A carrying handle bridges a finger well, 12 mm deep, in the flat deck of a window cleaning robot, and this visible skin covers it from one end to a seam 54 mm past the middle. Measured from the deck's middle, y along the handle, a ribbed frame 59 mm wide at the middle closes it from below; 2.9 mm screws come up through the deck and the frame's 2 mm foot at (±18.5, -83), reaching 11 mm above the deck, and 2.2 mm screws through the frame at (±17, 34), where its seat is 15.8 mm up. The next cover meets it at y 54 with its back 22 mm above the deck; fingers need the space below an arch that is 13 mm up in the middle and comes down to the deck's level at y -60, and the deck ends at y -106.7. A hand pulls with 150 N at the middle, of which 75 N reaches this foot; it gets wet and sunlit, 30,000 a year.

The skin must look whole from above and take its screws from below, so I mould it in UV-stabilised ABS, as plain ABS fades and turns brittle in the sun, as a 2 mm shell, open underneath, with its parting on the skirt's edge where the frame meets it. The skirt passes outside the frame with 0.2 mm between them, and the sides lean 1 degree to leave the mould.

The back is a long crown of 800 mm radius, 24 mm above the deck at its highest, that turns down over a 90 mm shoulder to the foot. The skirt follows the finger arch, so the grip's edge has no step.

At the foot two 6.4 mm bosses come down to the frame. Each takes 75 / 2 = 38 N on 9 mm of thread, and the pilot stops 1.9 mm under the sloping surface. Two 5 mm bosses near the seam tie the skin to the frame, so the long free side can't lift off it.

On a plain skin these four bosses would show as sink marks in the back: their walls are 2.3 and 1.7 mm thick where they join the skin, and 60% of its 2 mm allows 1.2 mm. Walls that thin could split as the screws form their threads, so a groove 1.5 mm wide and 0.7 mm deep runs round the root of each boss in the skin's inner face, and takes plastic from the join. A groove lessens a sink but doesn't end it, so the outside also gets a fine spark-eroded grain, Ra 1.6 µm, which hides the shallow rest and still leaves the mould at 1 degree. I ask the next cover's designer for the same grain, or the gloss would change at the seam.

The groove leaves 1.3 mm of skin. Taken as a plate held 13 mm from a foot boss's middle, it bends under the 38 N with about 0.93 x 38 / 1.3² = 21 MPa, half of the 40 MPa at which ABS yields.

The model, in CadQuery:

```python
"""Long cover; z = 0 lies 65 mm under the deck."""

import math
import cadquery as cq

WALL = 2
THIN = 1.6
DRAFT, FINE = 1, 0.6  # degrees; fine on ribs and in bores
BIG, SMALL = 2.9, 2.2  # thread-forming screws
PILOT = {BIG: 2.3, SMALL: 1.75}
BOSS = {BIG: 6.4, SMALL: 5}
SINK_GROOVE = (1.5, 0.7)  # width and depth, in the skin round each boss's root
LEAD_IN = 0.3
BODY = 245
DECK_Z = 65
HANDLE_L, HANDLE_W, HANDLE_SIDE_R, HANDLE_CORNER = 204.4, 63.6, 1000, 9
NOTCH_W, NOTCH_D = 21, 2.5
HANDLE_Z, CROWN_R, SHOULDER_R, TOE_H = 89, 800, 90, 2
HANDLE_SEAM_Y, CREASE_Y, CREASE_R, HANDLE_EDGE_R = 54, 93, 1.5, 1
ARCH_Z, ARCH_R, ARCH_KNEE_Y, ARCH_FOOT_Y = 78, 600, 40, 60  # the grip's underside
HANDLE_SCREWS = [(18.5, -83), (-18.5, -83)]
GRIP_SCREWS, GRIP_SCREW_Z = [(17, 34), (-17, 34)], 79.2
BUTTON_Y = 72


def lean(height, draft=DRAFT):
    return abs(height) * math.tan(math.radians(draft))


def rounds(spots, d, z0, z1, draft=DRAFT):
    """Round bosses or cores from z0 to z1, d across at z1 and wider toward z0 by the draft."""
    cone = cq.Solid.makeCone(
        d / 2 + lean(z1 - z0, draft),
        d / 2,
        abs(z1 - z0),
        cq.Vector(0, 0, 0),
        cq.Vector(0, 0, math.copysign(1, z1 - z0)),
    )
    cones = [cone.moved(cq.Location(cq.Vector(x, y, z0))) for x, y in spots]
    return cq.Workplane(obj=cq.Compound.makeCompound(cones))


def pilots(spots, screw, z0, z1):
    """Cored holes for thread-forming screws, which enter at z0."""
    bores = rounds(spots, PILOT[screw] - 2 * lean(z1 - z0, FINE), z0, z1, FINE)
    return bores.union(rounds(spots, PILOT[screw] - 0.1, z0, z0 + math.copysign(LEAD_IN, z1 - z0), 45))


def handle_top(y):
    """Height of the handle's back: a long crown that runs into two shoulders."""
    y, turn = abs(y), math.asin(HANDLE_SEAM_Y / CROWN_R)
    if y <= HANDLE_SEAM_Y:
        return HANDLE_Z - CROWN_R + math.sqrt(CROWN_R ** 2 - y * y)
    cy, cz = (CROWN_R - SHOULDER_R) * math.sin(turn), HANDLE_Z - CROWN_R + (CROWN_R - SHOULDER_R) * math.cos(turn)
    return cz + math.sqrt(SHOULDER_R ** 2 - (y - cy) ** 2)


def under_back(inset=0):
    """All that lies under the handle's back."""
    far_y = HANDLE_L - CREASE_Y
    far_z = 2 * (DECK_Z + TOE_H) - handle_top(CREASE_Y)

    def on_back(y):
        return (y, handle_top(y))

    profile = (
        cq.Workplane("YZ")
        .moveTo(-far_y, 0)
        .lineTo(far_y, 0)
        .lineTo(far_y, far_z)
        .lineTo(*on_back(CREASE_Y))
        .threePointArc(on_back(BUTTON_Y), on_back(HANDLE_SEAM_Y))
        .threePointArc(on_back(0), on_back(-HANDLE_SEAM_Y))
        .threePointArc(on_back(-BUTTON_Y), on_back(-CREASE_Y))
        .lineTo(-far_y, far_z)
        .close()
    )
    if inset:
        return profile.offset2D(-inset, "intersection").extrude(HANDLE_W, both=True)
    return (
        profile.extrude(HANDLE_W, both=True)
        .edges("|X")
        .filter(lambda e: abs(abs(e.Center().y) - CREASE_Y) < 0.01)
        .fillet(CREASE_R)
    )


def under_arch():
    """All that lies under the handle: the finger gap and the deck."""
    knee_z = ARCH_Z - ARCH_R + math.sqrt(ARCH_R ** 2 - ARCH_KNEE_Y ** 2)
    # the arc from knee to foot leaves the crown at a tangent
    run, drop = ARCH_FOOT_Y - ARCH_KNEE_Y, knee_z - DECK_Z
    bulge = math.tan((math.atan2(drop, run) - math.asin(ARCH_KNEE_Y / ARCH_R)) / 2) / 2
    mid_y, mid_z = ARCH_KNEE_Y + run / 2 + bulge * drop, knee_z - drop / 2 + bulge * run
    return (
        cq.Workplane("YZ")
        .moveTo(-BODY, 0)
        .lineTo(BODY, 0)
        .lineTo(BODY, DECK_Z)
        .lineTo(ARCH_FOOT_Y, DECK_Z)
        .threePointArc((mid_y, mid_z), (ARCH_KNEE_Y, knee_z))
        .threePointArc((0, ARCH_Z), (-ARCH_KNEE_Y, knee_z))
        .threePointArc((-mid_y, mid_z), (-ARCH_FOOT_Y, DECK_Z))
        .lineTo(-BODY, DECK_Z)
        .close()
        .extrude(2 * HANDLE_W, both=True)
    )


def handle_outline(inset):
    """Plan of the handle: bowed sides, round corners and, if inset, a notch in each end."""
    side, end = HANDLE_W / 2 - inset, HANDLE_L / 2 - inset
    corner = HANDLE_W / 2 - HANDLE_SIDE_R + math.sqrt((HANDLE_SIDE_R - inset) ** 2 - end ** 2)
    outline = (
        cq.Sketch()
        .segment((-corner, -end), (corner, -end))
        .arc((corner, -end), (side, 0), (corner, end))
        .segment((corner, end), (-corner, end))
        .arc((-corner, end), (-side, 0), (-corner, -end))
        .assemble()
        .vertices()
        .fillet(HANDLE_CORNER - inset)
        .reset()
    )
    if inset:
        outline = (
            outline.push([(0, HANDLE_L / 2), (0, -HANDLE_L / 2)])
            .rect(NOTCH_W + 2 * inset, 2 * (NOTCH_D + inset), mode="s")
            .reset()
            .vertices(cq.selectors.BoxSelector((-NOTCH_W, 1 - end, -1), (NOTCH_W, end - 1, 1)))
            .vertices(cq.selectors.BoxSelector((-15, 1 - end, -1), (15, end - 1, 1)))
            .fillet(1 + inset / 2)
            .reset()
        ) if False else (
            outline.push([(0, HANDLE_L / 2), (0, -HANDLE_L / 2)])
            .rect(NOTCH_W + 2 * inset, 2 * (NOTCH_D + inset), mode="s")
            .reset()
            .vertices(cq.selectors.BoxSelector((-15, 1 - end, -1), (15, end - 1, 1)))
            .fillet(1 + inset / 2)
            .reset()
        )
    return outline


def handle_body(inset=0):
    """The handle's outer form down to the deck, or the room that lies inset inside it."""
    body = (
        cq.Workplane("XY", origin=(0, 0, DECK_Z))
        .placeSketch(handle_outline(inset))
        .extrude(HANDLE_Z + 1 - DECK_Z, taper=DRAFT)
        .intersect(under_back(inset))
    )
    if not inset:
        body = (
            body.faces()
            .filter(lambda f: f.normalAt().z > 0.3)
            .edges()
            .filter(lambda e: e.geomType() != "LINE" or abs(e.Center().y) > HANDLE_L / 2 - 1)
            .fillet(HANDLE_EDGE_R)
        )
        notch = (
            cq.Workplane("XY")
            .placeSketch(cq.Sketch().rect(NOTCH_W + 1, 4 * NOTCH_D).vertices().fillet(1.5).reset())
            .extrude(10, taper=2)
            .rotate((0, 0, 0), (1, 0, 0), 180)
        )
        for s in (1, -1):
            body = body.cut(notch.translate((0, s * (HANDLE_L / 2 + NOTCH_D - 0.15), DECK_Z + 9)))
    return body


tie_z = GRIP_SCREW_Z + THIN
groove_w, groove_h = SINK_GROOVE

bosses = (
    rounds(HANDLE_SCREWS, BOSS[BIG], HANDLE_Z, DECK_Z + WALL, FINE)
    .union(rounds(GRIP_SCREWS, BOSS[SMALL], HANDLE_Z, tie_z, FINE))
    .intersect(handle_body(WALL / 2))
)

# against sink marks; the bosses fill their middles again
grooves = (
    rounds(HANDLE_SCREWS, BOSS[BIG] + 2 * groove_w, DECK_Z + WALL, HANDLE_Z, FINE)
    .union(rounds(GRIP_SCREWS, BOSS[SMALL] + 2 * groove_w, DECK_Z + WALL, HANDLE_Z, FINE))
    .intersect(under_back(WALL - groove_h))  # they lie clear of the sides and ends
)

seam = cq.Plane(
    origin=(0, HANDLE_SEAM_Y - 0.05, ARCH_Z - 6),
    xDir=(1, 0, 0),
    normal=(0, -1, -lean(1, FINE)),
)
long_side = cq.Workplane(seam).rect(2 * BODY, 2 * BODY).extrude(BODY)

cover = (
    handle_body()
    .cut(handle_body(WALL))
    .cut(under_arch())
    .intersect(long_side)
    .cut(grooves)
    .union(bosses)
    .cut(pilots(HANDLE_SCREWS, BIG, DECK_Z + WALL, handle_top(HANDLE_SCREWS[0][1]) - 2.5))
    .cut(pilots(GRIP_SCREWS, SMALL, tie_z, handle_top(GRIP_SCREWS[0][1]) - 1.8))
)

result = cover
```
